Water pressure tries to push a pool cleaner's inlet pipe out of its socket with 45 N, and a removable lock must hold it. The pipe has a groove 2.6 mm wide and 16.4 mm across in a collar of 19.9 mm; the socket round it is about 24.2 mm outside and has two parallel slots, 2.6 mm high and 14.8 mm apart, which run right across it and come out about 9.5 mm beyond the pipe's axis. The lock goes in by hand from one side, must stay put under vibration in chlorinated water, and has to come out with a screwdriver; 20,000 a year.

Two parallel slots and a round groove suggest a flat fork. It is 2.4 mm thick, with legs 3.8 mm wide and 16.5 mm apart that straddle the groove and reach the slots' ends.

The legs overlap the collar's flank by about 26 mm² in all, so 45 N gives 45 / 26 = 1.7 MPa. Acetal carries that easily, and it has the spring that the snap needs.

A small bump on each leg narrows the gap to 15.0 mm. Going in, the legs spread 0.7 mm each to pass the pipe's widest point, and the bumps then rest 4 mm beyond its axis. A 7.5 mm grip stays outside the socket, with a slot for the screwdriver. The outline has no undercut in its thickness, so a plain two-part injection mould makes it.

The part in CadQuery (millimetres):

```python
"""Inlet clip. A fork that is pushed along +x through two slots of the inlet pipe's socket. Two bumps snap past the pipe."""

import cadquery as cq

PLAY = 0.2
PIPE_D = 25.4
FORK_T = 2.4
FORK_GROOVE_D = 16.4
FORK_LEG = 3.8
FORK_GRIP = 7.5
FORK_TIP_X = 10
FORK_BUMP_X, FORK_BUMP_R, FORK_CATCH = 4, 1.6, 0.7

half_gap, throat_x = FORK_GROOVE_D / 2 + PLAY / 4, -PIPE_D / 2 + 0.5
fork = (
    cq.Workplane("XY", origin=(throat_x - FORK_GRIP, 0, 0))
    .box(FORK_TIP_X - throat_x + FORK_GRIP, 2 * (half_gap + FORK_LEG), FORK_T, centered=(False, True, False))
    .cut(
        cq.Workplane("XY", origin=(throat_x, 0, 0))
        .box(2 * PIPE_D, 2 * half_gap, FORK_T, centered=(False, True, False))
    )
    .edges("|Z")
    .fillet(1.5)
)

bump_y = FORK_GROOVE_D / 2 + FORK_BUMP_R - FORK_CATCH
bumps = (
    cq.Workplane("XY")
    .pushPoints([(FORK_BUMP_X, -bump_y), (FORK_BUMP_X, bump_y)])
    .circle(FORK_BUMP_R)
    .extrude(FORK_T)
)

# A screwdriver in this slot draws it out
slot = (
    cq.Workplane("XY", origin=(throat_x - FORK_GRIP / 2, 0, 0))
    .slot2D(half_gap, 2, 90)
    .extrude(FORK_T)
)

result = fork.union(bumps).cut(slot)
```
